Design one side wall for the control box of a benchtop robot. It also serves as a hand grip when the 65 kg station is slid along a bench, a pull of about 160 N. Sizes in mm: x rearwards from the base's front edge, z from the bench.

- It stands on a deck at z 640 that ends at x 417. M5 screws come up at x -40, 100, 255 and 404, 6 in from the deck's side edge.
- A sheet hood closes front and top: inner faces at x -66.5 and z 873.5, inside radius 16.5.
- The rear cover's flange has M4 nuts at x 349, z 690 and 819. The cover's outer face is at x 360; the grip belongs behind it.
- Inside: a circuit board on M3 pillars at x 15 and 105, z 762 and 828; an M4 earth screw at (326, 700).
- A 19 mm reset button at (-46, 760).
- No screw ends showing on the outer face. Yearly number: 200.

The M5 screws enter the wall's lower edge, so I make it 12 mm thick, which leaves 3.5 mm beside each thread. At this volume it is milled from 6061 plate.

The grip is a slot 30 x 146 mm that begins in line with the rear cover, with its edges chamfered by 1 mm. The bar behind it is 27 mm wide. A pull of 160 N at mid-length gives at most 160 x 146 / 4 = 5840 N mm, on a section modulus of about 1440 mm³: 4 MPa.

Pillars and earth screw go into blind holes with nearly flat floors, so at least 2.3 mm of metal remains outside them. That still holds under the two shallow triangular pockets, 1.5 mm deep, in the outer face. The cover's M4 heads are sunk flush. The front top corner has a radius of 18 mm, which clears the hood's bend. The rear top corner slopes down to the grip.

CAD program (build123d, mm):

```python
"""Left side, seen from the front: the wall on the far side, toward +y. y counts from the station's middle plane; the outer face, level with the deck's side edge, is at y 193."""

import math
from typing import NamedTuple
from build123d import *

DOWN = (0, 0, -1)
AFT = (1, 0, 0)
NEAR = (0, -1, 0)
FAR = (0, 1, 0)
BOTH = (1, -1)
HANGING = (Align.CENTER, Align.CENTER, Align.MAX)
PITCH = {2: 0.4, 2.5: 0.45, 3: 0.5, 4: 0.7, 5: 0.8, 6: 1, 8: 1.25, 16: 1.5, 20: 1.5, 25: 1.5}
CLEARANCE = {2: 2.4, 2.5: 2.9, 3: 3.4, 4: 4.5, 5: 5.5, 6: 6.6, 8: 9, 10: 11}
COUNTERBORE = {3: 6, 4: 8, 5: 9.5, 6: 11, 8: 14, 10: 18}
LEAD_IN = 0.3
POINT = 0.3  # of a 118 degree drill, in diameters
HALF, LENGTH, FRONT, HEIGHT = 193, 417, -68, 875
EDGE = 1
RECESS = 1.5
DECK_Z, DECK_T = 620, 20
DECK_TOP = DECK_Z + DECK_T
SHEET = 1.5
HOOD_R = 18
BOX_X = FRONT + SHEET
SIDE_T = 12
REAR_X = 360
INSIDE = HALF - SIDE_T
SIDE_SLOPE = (864, 804)  # heights at which the rear corner's slope starts and ends
SIDE_POCKETS = [[(-28, 851, 12), (322, 851, 12), (322, 699, 10)], [(-23, 811, 8), (-23, 660, 8), (316, 660, 7)]]
GRIP_X, GRIP_W, GRIP_Z = 375, 30, (652, 798)
EYE = [(360, 808, 4), (387, 808, 4), (387, 815, 4), (360, 842, 4)]
SIDE_SCREW_X, SIDE_SCREW_Z = 349, (690, 819)
BUTTON_HOLE = 19
RESET_X, RESET_Z = -46, 760  # on the far side
IO_AT = (60, 795)
IO_SIZE = (100, 76)
IO_POST = 8


def outline(corners):
    """A face through corners (x, y) or (x, y, radius)."""
    points, runs = [Vector(c[0], c[1]) for c in corners], []
    for k, corner in enumerate(corners):
        here = points[k]
        back, on = (points[k - 1] - here).normalized(), (points[(k + 1) % len(points)] - here).normalized()
        radius, half = corner[2] if len(corner) > 2 else 0, math.radians(back.get_angle(on)) / 2
        reach = radius / math.tan(half)
        runs.append((here + back * reach, here + (back + on).normalized() * (radius / math.sin(half) - radius), here + on * reach) if radius else (here,))
    edges = []
    for before, run in zip(runs[-1:] + runs, runs):
        if (run[0] - before[-1]).length > 1e-6:
            edges.append(Edge.make_line(before[-1], run[0]))
        if len(run) == 3:
            edges.append(Edge.make_three_point_arc(*run))
    return Face(Wire(edges))


def prism(face, plane, length, start=0, mode=Mode.ADD):
    """Extrudes a face, laid on plane, from start along the plane's normal."""
    extrude(plane.offset(start) * face, amount=length, dir=plane.z_dir, mode=mode)


def facing(at, way):
    return Location(Plane(origin=at, z_dir=way))


def corners_of(x, y, z):
    return [(i * x, j * y, z) for i in BOTH for j in BOTH]


class Holes(NamedTuple):
    """Like holes. way points out of the metal; sunk is the depth of a counterbore; a flat hole is drilled and tapped close to its floor."""
    kind: str
    d: float
    points: list
    way: tuple
    depth: float
    through: bool = True
    sunk: float = 0
    head: float = 0
    flat: bool = False

    @property
    def pilot(self):
        """Diameter and depth of the drill that goes before the tap or reamer."""
        if self.kind == "tap":
            return 6.8 if self.d == 8 else round(self.d - PITCH[self.d], 2), self.depth + (1.6 if self.flat else 3) * PITCH[self.d] * (not self.through)
        return round(round(self.d, 1) - 0.15, 2), self.depth + 1 * (not self.through)

    def seats(self, *frames):
        """Where the screw's head bears, or the pin's middle lies, on each copy of the piece."""
        return [frame * facing(Vector(p) - Vector(self.way) * self.sunk, self.way) for frame in frames or [Pos()] for p in self.points]


def tapped(m, points, way, depth, through=False, flat=False):
    return Holes("tap", m, points, way, depth, through, flat=flat)


def cleared(m, points, way, depth, sunk=0):
    return Holes("drill", CLEARANCE[m], points, way, depth, True, sunk, COUNTERBORE[m] if sunk else 0)


def drilled(d, points, way, depth, through=True):
    return Holes("drill", d, points, way, depth, through)


def drill(*tables):
    for h in tables:
        with Locations(*[facing(p, h.way) for p in h.points]):
            Cylinder(h.d / 2, h.depth, align=HANGING, mode=Mode.SUBTRACT)
            if h.sunk:
                Cylinder(h.head / 2, h.sunk, align=HANGING, mode=Mode.SUBTRACT)
            if h.kind != "drill" and not h.through:
                d, depth = h.pilot
                add(Solid.revolve(Plane.XZ * outline([(0, 0), (d / 2, 0), (d / 2, -depth), (0, -depth - POINT * d * (not h.flat))]), 360, Axis.Z), mode=Mode.SUBTRACT)
            if h.kind == "ream":
                Cone(h.d / 2, h.d / 2 + LEAD_IN, LEAD_IN, align=HANGING, mode=Mode.SUBTRACT)


def level(points, z, frame=Pos()):
    """The points, seen from frame, brought to height z."""
    return [(*tuple((frame * Pos(p)).position)[:2], z) for p in points]


IO_BOARD = Location(Plane(origin=(IO_AT[0], INSIDE - IO_POST, IO_AT[1]), x_dir=AFT, z_dir=NEAR))
IO_FIXINGS = corners_of(IO_SIZE[0] / 2 - 5, IO_SIZE[1] / 2 - 5, 0)
SIDE_TAPS = tapped(5, [(x, HALF - SIDE_T / 2, DECK_TOP) for x in (-40, 100, 255, 404)], DOWN, 12)
SIDE_SCREWS = cleared(4, [(SIDE_SCREW_X, HALF, z) for z in SIDE_SCREW_Z], FAR, SIDE_T, sunk=4)
SIDE_EARTH = tapped(4, [(326, INSIDE, 700)], NEAR, 8.5, flat=True)
IO_TAPS = tapped(3, [tuple((IO_BOARD * Pos(p)).position) for p in level(IO_FIXINGS, -IO_POST)], NEAR, 7, flat=True)  # in the far side only
RESET_HOLE = drilled(BUTTON_HOLE + 0.5, [(RESET_X, HALF, RESET_Z)], FAR, SIDE_T)  # in the far side only
side = 1

with BuildPart() as wall:
    face, top = Plane.XZ.offset(-HALF), HEIGHT - SHEET
    prism(outline([(BOX_X, DECK_TOP), (LENGTH, DECK_TOP), (LENGTH, SIDE_SLOPE[1], 25), (REAR_X - 2, SIDE_SLOPE[0], 10), (REAR_X - 2, top), (BOX_X, top, HOOD_R)]), face, SIDE_T)
    for pocket in SIDE_POCKETS:
        prism(outline(pocket), face, RECESS, mode=Mode.SUBTRACT)
    prism(outline(EYE), face, SIDE_T, mode=Mode.SUBTRACT)
    with BuildSketch(face):
        with Locations((GRIP_X, sum(GRIP_Z) / 2)):
            SlotOverall(GRIP_Z[1] - GRIP_Z[0], GRIP_W, rotation=90)
    extrude(amount=SIDE_T, mode=Mode.SUBTRACT)
    chamfer([e for e in wall.edges(Select.LAST) if abs(e.tangent_at().Y) < 0.5], EDGE)
    drill(SIDE_TAPS, SIDE_SCREWS, SIDE_EARTH)
    if side > 0:
        drill(IO_TAPS, RESET_HOLE)
    else:
        mirror(about=Plane.XZ, mode=Mode.REPLACE)

result = wall.part
```
